A three-lamp signal tower, 0.28 kg and 62 mm across, has to stand on the front corner of a machine and be seen above its roof. Its foot is 30 mm across, with an M16 stud 19 mm long pointing down, and must sit 12 mm above the roof frame's top edge with its axis 24 mm in front of the frame. The corner offers a bare strip of slotted aluminium profile, 40 mm wide, next to the cladding; M5 slot nuts can sit 20 mm below the top edge, in a level slot, and lower down in an upright one, from 80 mm below the edge. Twenty machines a year each take one.

The tower weighs under 3 N, so a simple angle is enough. I laser cut it from 3.04 mm DC01 steel and fold it once.

It is 39 mm wide, which leaves half a millimetre at each side of the bare strip. The upright leg is 120 mm long with two 5.5 mm holes, 32 and 110 mm below the seat. The upper screw grips the level slot and the lower one the upright slot, so neither can slide in the other's direction and the bracket can't creep down or sideways. It could still turn about the lower screw, as the upper one would then slide along its level slot, and only the screws' grip stops that. Tightened to 4 N m, an M5 screw pulls with about 4 kN. At a friction of 0.15 the upper one holds 600 N, 78 mm from the lower, which makes 47 N m; the tower's weight, on the bracket's middle line, gives no turning moment that way.

The top leg reaches 42 mm out and has a 16.5 mm hole for the stud at 24 mm. The foot's edge is then 9 mm from the frame, clear of the bend's outer radius of 6 mm, and the M16 nut below clears its inside as well. The lamps overhang the roof a little, but only above it.

The model, in CadQuery:

```python
"""Tower bracket.

x runs outward from the frame's front face, y upward and z along the width, from its middle. y = 0 is the seat of the tower's foot,
12 mm above the frame's top edge. ROOF_Z (that edge), BEAM_Z, FASCIA_Z and TOWER_Z (the seat) are heights above the floor.
"""

import cadquery as cq

CLEAR = {2: 2.4, 2.5: 2.9, 3: 3.4, 4: 4.5, 5: 5.5, 6: 6.6, 8: 9}
PLATE = 3.04
PROFILE = 40
ROOF_Z = 2378
BEAM_Z = ROOF_Z - PROFILE / 2
FASCIA_Z = (2220, 2280)
TOWER_Z = 2390
TOWER_OUT = 24
TOWER_BRACKET = 120
BEND = 2 * PLATE  # outside radius; the inside radius is PLATE


def make_tower_bracket():
    bracket = (
        cq.Workplane("XY")
        .moveTo(0, -TOWER_BRACKET)
        .lineTo(0, -BEND)
        .tangentArcPoint((BEND, 0), relative=False)
        .lineTo(TOWER_OUT + 18, 0)
        .lineTo(TOWER_OUT + 18, -PLATE)
        .lineTo(BEND, -PLATE)
        .tangentArcPoint((PLATE, -BEND), relative=False)
        .lineTo(PLATE, -TOWER_BRACKET)
        .close()
        .extrude(PROFILE / 2 - 0.5, both=True)
    )
    tower_hole = cq.Workplane("XZ").center(TOWER_OUT, 0).circle(16.5 / 2).extrude(PLATE)
    frame_holes = (
        cq.Workplane("YZ")
        .pushPoints([(z - TOWER_Z, 0) for z in (FASCIA_Z[1], BEAM_Z)])
        .circle(CLEAR[5] / 2)
        .extrude(PLATE)
    )
    return bracket.cut(tower_hole).cut(frame_holes)


result = make_tower_bracket()
```
